Background: a stabiliser arm on a mobile lifting machine swings by hand between folded and 90° out. A fixed stop must end both movements.

- Datum: the hinge axis. Two steel lugs, square to it, have inner faces 63.8 mm apart.
- The arm is a 60 mm square tube between the lugs, centred on the axis. In each end position the face that meets the stop lies 30 mm from the axis.
- Behind the hinge the arm's tail ends 40 mm from the axis. In the swung-out position the stop must meet the tail.
- Someone may push with 200 N at the arm's tip, 0.8 m from the axis.
- Outdoors, with mud.
- 120 a year.

One round peg in the corner between the two end positions can stop both. I saw it from S355 bright bar, 16 mm in diameter and 63.8 mm long, so it fills the gap and is welded to both lugs. It needs no turning.

The tail limits the diameter. A peg touches the arm at 30 mm plus its own radius from the axis, and that must stay under 40 mm. At 16 mm the contact lies at 38 mm, still on the tail.

The push gives 200 × 0.8 / 0.038 = 4.2 kN. Spread along the peg, this bends it with 4.2 × 63.8 / 8 = 34 N m, or 83 MPa, well under the yield of 355. Powder coat after welding keeps rust off.

CAD program (FreeCAD, mm):

```python
"""Stop peg. Its own axis is z, and z = 0 is the lower lug's inner face; the hinge axis runs parallel, 38 mm away in x and 38 mm in y."""

import FreeCAD as App
import Part
from FreeCAD import Vector

END_PLAY = 0.4  # on each side of what turns between welded lugs
JOINT_BUSH = (25, 28, 20, 35, 1.5)
STAB_H = 60
STAB_HALF = STAB_H / 2 + JOINT_BUSH[4] + END_PLAY
PEG_D = 16
Z = Vector(0, 0, 1)


def step(diameter, low, high):
    """A round length on the z axis."""
    return Part.makeCylinder(diameter / 2, high - low, Vector(0, 0, low), Z)


peg = step(PEG_D, 0, 2 * STAB_HALF)

result = peg
Part.show(result)
```
